The head of a coating robot needs a floor that closes it against splashes, steadies a ball screw's foot and takes the slide's lower stop. The origin is the tool shaft's axis; y points rearward.

The shaft, 18 mm across, turns and slides through the floor with a 24 × 4 mm wiper ring. The screw's foot, at y = 46, runs in a 688 bearing, 8 × 16 × 5 mm. Above the floor, a mounting plate's lower edge spans y = 82 to 93, with M4 threads at x = −58, 0 and 58 and 4 mm pins at x = −30 (round) and x = 30 (diamond, free along x), all at y = 88. A buffer with an M4 stud stands at (−45, 65) and may be pressed down with 430 N. The sheet cover's inside lies at x = ±73.8 and y = −39.8, with 10 mm corners; its M3 screws enter from the sides at y = −16 and 62. Yearly number: 200.

Bearing, wiper and pins must line up with the slide above, so the floor is milled from 6061 plate, with both seats bored from above in one set-up. It is 8 mm thick: that holds the 5 mm bearing with a closed skin of 1.5 mm under the screw's foot, so splashes can't reach the bearing.

The floor hangs from its rear edge and bends most at the line of the screws, 23 mm behind the buffer. There the counterbores and pin holes leave 147.6 − 3 × 8 − 2 × 4 = 115.6 mm of its width, and 430 N gives 430 × 23 / (115.6 × 8² / 6) = 8.0 MPa. Even three times that, should the third around the left screw carry it alone, is far below the 240 MPa at which 6061-T6 yields. The three M4 screws together hold 430 × 28 / 5 = 2,400 N as the floor pries on the plate's back edge, which even one of them could carry. Their heads are sunk from below.

The two pins fit reamed 4.02 mm holes and bring the floor back to the same place after service. The outline follows the cover's inside, and its edges carry the M3 threads.

The model, in FreeCAD:

```python
"""Head floor. Here the tool shaft's axis lies at y = -96, and z counts from the bench: the floor lies at 477 to 485."""

import FreeCAD as App
import Part
from FreeCAD import Vector

UP = Vector(0, 0, 1)
DOWN = Vector(0, 0, -1)
SIDES = (-1, 1)
PITCH = {3: 0.5, 4: 0.7, 5: 0.8, 6: 1}
CLEAR = {3: 3.4, 4: 4.5, 5: 5.5, 6: 6.6}
COUNTERBORE = {4: (8, 4.5), 5: (10, 5.5)}
THIN = 1.2
DOWEL = 4
FIT = 0.02
LIGHT_FIT = 0.01


def grid(xs, ys, zs):
    """Every point with one of these x, y and z; a single number stands for itself."""
    xs, ys, zs = ([v] if isinstance(v, (int, float)) else list(v) for v in (xs, ys, zs))
    return [Vector(x, y, z) for x in xs for y in ys for z in zs]


def both(half, centre=0):
    return centre - half, centre + half


def moved(points, way, distance):
    return [point + way * distance for point in points]


STOP_GAP = 22
HEAD_HALF = 75
HEAD_FRONT = -137
HEAD_BACK = -3
HEAD_R = 10
HEAD_FLOOR = (477, 485)
COVER_SCREWS_Y = (-112, -34)
FLOOR_SCREWS, FLOOR_DOWELS = grid((-58, 0, 58), -8, HEAD_FLOOR[1]), grid(both(30), -8, HEAD_FLOOR[1])
Z_RANGE = (-12, 88)  # the slide's travel, down and up from SLIDE_Z
SCREW_Y = -50
SLIDE_Z = (519, 615)
THRUST_Z = (SLIDE_Z[1] + Z_RANGE[1] + STOP_GAP, 745)
Z_BUFFERS = (Vector(-45, -31, HEAD_FLOOR[1]), Vector(-20, -62, THRUST_Z[0]))
SHAFT_Y = -96
SHAFT_D = 18


def holes(points, out, d, depth):
    """Plain holes; at a thread's diameter they are tapped right through."""
    return [Part.makeCylinder(d / 2, depth, p, -out) for p in points]


def tapped(points, out, m, depth):
    """Blind threads, drilled three pitches deeper."""
    core, floor = (m - PITCH[m]) / 2, depth + 3 * PITCH[m]
    tips = [Part.makeCone(core, 0, 0.6 * core, p, -out) for p in moved(points, out, -floor)]
    return holes(points, out, m, depth) + holes(points, out, 2 * core, floor) + tips


def counterbored(points, out, m, through):
    d, deep = COUNTERBORE[m]
    return holes(points, out, CLEAR[m], through) + holes(points, out, d, deep)


def seats(points, out, d, depth, lead=0.5):
    """Reamed or bored seats with a lead-in."""
    leads = [Part.makeCone(d / 2 + lead, d / 2, lead, p, -out) for p in points]
    return holes(points, out, d, depth) + leads


def rounded(solid, y, height, radius):
    """Rounds the upright edges at this y."""
    edges = [
        e for e in solid.Edges
        if abs(e.Length - height) < 1e-4 and all(abs(v.Y - y) < 1e-4 for v in e.Vertexes)
    ]
    return solid.makeFillet(radius, edges)


def make_head_floor():
    half, (low, top) = HEAD_HALF - THIN, HEAD_FLOOR
    front, back = HEAD_FRONT + THIN + 0.3, HEAD_BACK + 1
    part = Part.makeBox(2 * half, back - front, top - low, Vector(-half, front, low))
    part = rounded(part, front, top - low, HEAD_R)
    part = rounded(part, back, top - low, 1)

    cuts = counterbored(moved(FLOOR_SCREWS, DOWN, top - low), DOWN, 4, top - low)
    cuts += seats(FLOOR_DOWELS, UP, DOWEL + FIT, top - low, 0.3)
    cuts += holes(grid(0, SHAFT_Y, top), UP, SHAFT_D + 1, top - low)
    cuts += seats(grid(0, SHAFT_Y, top), UP, 24, 4)
    cuts += holes(grid(0, SCREW_Y, top), UP, 13, 6.5)
    cuts += seats(grid(0, SCREW_Y, top), UP, 16 - LIGHT_FIT, 5)
    cuts += holes(Z_BUFFERS[:1], UP, 4, top - low)
    for s in SIDES:
        cuts += tapped(grid(half * s, COVER_SCREWS_Y, (low + top) / 2), Vector(s, 0, 0), 3, 6)
    for tool in cuts:
        part = part.cut(tool)
    return part.removeSplitter()


result = make_head_floor()
Part.show(result)
```
